Low down between the two side frames of an underwater vehicle, a beam carries the gripper and two lamps, and a second, identical one at the stern is kept free for customers' instruments: 120 a year. The frames' inner faces are 520 mm apart, and each has two M6 clearance holes 22 mm apart, 25 mm above the ground. From the beam's middle, the gripper's rest covers 94 mm across by 40 mm fore and aft, with long M6 screws from above at ±38 and ±12; the lamps swivel on M8 screws from below at ±130, and a zinc disc 40 mm across sits on an M6 screw at 205. The gripper may hold 50 N at 218 mm ahead of the beam, in sea water, and the beam must clear the ground by 10 mm.

Loads are small: 50 N at 218 mm twists the beam with 10.9 N m, and in the middle it bends it by well under a millimetre. What sets the section is room for screws.

The beam is sawn from 40 x 20 mm aluminium flat, 520 mm long. Its 40 mm width supports the whole rest. Its 20 mm height leaves 7 mm of metal on each side of the M6 threads in its ends, and 15 mm of air below. Two screws in each end stop it from turning: half the twist over their 22 mm spacing is about 250 N on each.

The rest's four holes and the zinc's are tapped right through, which leaves room for the long screws' ends and lets silt wash out. The lamps' holes are 9 mm clearance. All holes come from one drilling jig, so the stern beam needs no drawing of its own.

The part in OpenSCAD (millimetres):

```openscad
// Skid beam.

$fn = 96;
eps = 0.01;

SIDES = [1, -1];  // port, starboard
M6 = 6;
M6_PITCH = 1;  // ISO metric coarse
M8_CLEAR = 9;  // ISO 273 medium
WIDTH = 550;
SIDE_T = 15;
INNER = WIDTH / 2 - SIDE_T;
BEAM_W = 40;
BEAM_H = 20;
BEAM_SCREW = 11;
TAP_DEPTH = 16;
ANODE_Y = 205;
LAMP_Y = 130;
REST_SCREW = [12, 38];
REST_SPOTS = [for (k = SIDES, s = SIDES) [k * REST_SCREW[0], s * REST_SCREW[1]]];


// Blind tapped hole, down from the origin, with the drill that goes before the tap.
module tapped_hole(d, depth, pitch) {
    translate([0, 0, -depth])
        cylinder(d = d, h = depth + eps);
    translate([0, 0, -depth - 2 * pitch])
        cylinder(d = d - pitch, h = depth + 2 * pitch);
}


// Tapped holes in both ends of a bar that spans the frames.
module both_ends(d, depth, pitch, offsets = [0]) {
    for (s = SIDES, x = offsets)
        translate([x, s * INNER, 0])
            rotate([-90 * s, 0, 0])
                tapped_hole(d, depth, pitch);
}


module through_holes(d, spots) {
    for (at = spots)
        translate(at)
            cylinder(d = d, h = BEAM_H + 2 * eps, center = true);
}


module beam() {
    difference() {
        cube([BEAM_W, 2 * INNER, BEAM_H], center = true);
        both_ends(M6, TAP_DEPTH, M6_PITCH, [-BEAM_SCREW, BEAM_SCREW]);
        through_holes(M6, concat(REST_SPOTS, [[0, ANODE_Y]]));
        through_holes(M8_CLEAR, [for (s = SIDES) [0, s * LAMP_Y]]);
    }
}

beam();
```
